This is the lower of two centre plates in an eight-rotor drone. Arm clamps stand on it and the legs hang below. Positions are in mm from the drone's centre.

- Four clamps, on the diagonals: M3 screws 95 and 131 out, 22.5 to either side; two 3 mm pins 131 out, 14 to either side.
- Each clamp pulls outwards with 1.2 kN, through its pins alone.
- Legs: M4 screws at (±99.2, ±37.5) and (±99.2, ±66.5).
- M3 screws for spacers at (78, 0) and (0, ±78), and for board posts at (±30, ±30) and (-74, ±36.5).
- Hull: press-in nuts with 4.2 mm shanks, 86 out on the diagonals.
- Passages: a 13 mm grommet at (71, 22); two 25 x 12 mm plugs near (-74, ±16); the 4 mm stem of an antenna socket, whose tip is at (115, -70); cooling air from below.
- The hull leaves 105 at the middle of each side and 120 beside the arms.
- 2,000 a year.

The pins set the plate's strength. Each takes 600 N, which on 3 x 2 mm of metal is 100 MPa. That is easy for 7075-T6, so 2 mm sheet will do. Outside each pin hole 4.6 mm of metal is left; two shear paths of 4.6 x 2 mm see about 33 MPa.

The outline is laser-cut. It draws in to 104 mm at the waists, where the hull is narrow, and swells to 118 mm beside the arms to put metal round the clamps' outer screws and pins.

A laser-cut edge is too rough for a close pin fit, so the eight pin holes are reamed afterwards in a jig, to 3.05 mm. All the screw holes can stay as cut.

Four windows with 5 mm corner radii let about 5,000 mm² of air through the middle, clear of the clamps. A 22 x 62 mm slot passes the power plugs. The antenna socket gets a notch in the edge, so that the hull can be lifted straight on.

CAD program (CadQuery, mm):

```python
"""Lower plate."""

from math import cos, radians, sin, tan
import cadquery as cq

ARM_Z = 425
ARM_HEADINGS = (45, 135, 225, 315)
SIDES = (-1, 1)
SKID_X, SKID_Z, STRUT_Y, LEG_LEAN = 210, 16, 52, 15.5
M3_CLEAR = 3.4
M4_CLEAR = 4.5
PLATE_T = 2
LOWER_PLAN = ((34, 104), (62, 118), (76, 118))
PLATE_ROUND = 6
CLAMP_H = 44
CLAMP_SCREW = 22.5
CLAMP_R = 113
CLAMP_SPAN = 36
CLAMP_RADII = (CLAMP_R - CLAMP_SPAN / 2, CLAMP_R + CLAMP_SPAN / 2)
DOWEL_D = 3
DOWEL_Y = 14
DOWEL_PLAY = 0.05
DECK = -CLAMP_H / 2
SPACER_R = 78
SPACER_HEADINGS = (0, 90, 270)
TUB_WELL_R = 86
CLINCH_HOLE = 4.2
AIR_WINDOWS = ((-21, -71, 28, 22), (21, -71, 28, 22), (0, -38, 40, 34), (0, 20, 40, 60))  # x, y, width, length
LEAD_WINDOW = (22, 62)
LEAD_X = -74
PAYLOAD_PORT, SMALL_GROMMET = (71, 22), (9, 13, 17)
SMA_NOTCH = 8
SIDE_SMA = -70
POST_XY = 30
TAB_POST_Y = 36.5
FLANGE_SCREW = (-4, 14.5)


def turned(x, y, heading):
    a = radians(heading)
    return (x * cos(a) - y * sin(a), x * sin(a) + y * cos(a))


CLAMP_SCREWS = [turned(r, side * CLAMP_SCREW, heading) for heading in ARM_HEADINGS for r in CLAMP_RADII for side in SIDES]
DOWELS = [turned(CLAMP_RADII[1], side * DOWEL_Y, heading) for heading in ARM_HEADINGS for side in SIDES]
SPACERS = [turned(SPACER_R, 0, heading) for heading in SPACER_HEADINGS]
TUB_WELLS = [turned(TUB_WELL_R, 0, heading) for heading in ARM_HEADINGS]
POSTS = [(a * POST_XY, b * POST_XY) for a in SIDES for b in SIDES] + [(LEAD_X, side * TAB_POST_Y) for side in SIDES]
FLANGE_X = SKID_X - (ARM_Z + DECK - PLATE_T - SKID_Z) * tan(radians(LEG_LEAN))
LEG_SCREWS = [
    (end * (FLANGE_X + FLANGE_SCREW[0]), strut * STRUT_Y + side * FLANGE_SCREW[1])
    for end in SIDES
    for strut in SIDES
    for side in SIDES
]


def lobed(half_side):
    """A centre plate's outline: a lobe for each arm, and a waist between."""
    side = [(out, -along) for along, out in reversed(half_side)] + [(out, along) for along, out in half_side]
    return [turned(x, y, 90 * k) for k in range(4) for x, y in side]


plate = (
    cq.Workplane("XY")
    .polyline(lobed(LOWER_PLAN))
    .close()
    .extrude(PLATE_T)
    .edges("|Z")
    .fillet(PLATE_ROUND)
)

plate = (
    plate.faces(">Z")
    .workplane(origin=(0, 0, 0))
    .pushPoints(CLAMP_SCREWS + SPACERS + POSTS)
    .hole(M3_CLEAR)
    .pushPoints(LEG_SCREWS)
    .hole(M4_CLEAR)
    .pushPoints(TUB_WELLS)
    .hole(CLINCH_HOLE)
    .pushPoints([PAYLOAD_PORT])
    .hole(SMALL_GROMMET[1])
    .pushPoints([(LOWER_PLAN[-1][1], SIDE_SMA)])
    .hole(SMA_NOTCH)  # passes the side antenna's socket as the tub goes on
    .pushPoints(DOWELS)
    .hole(DOWEL_D + DOWEL_PLAY)
)

for x, y, width, length in [*AIR_WINDOWS, (LEAD_X, 0, *LEAD_WINDOW)]:
    window = cq.Workplane("XY").center(x, y).rect(width, length).extrude(PLATE_T).edges("|Z").fillet(5)
    plate = plate.cut(window)

result = plate
```
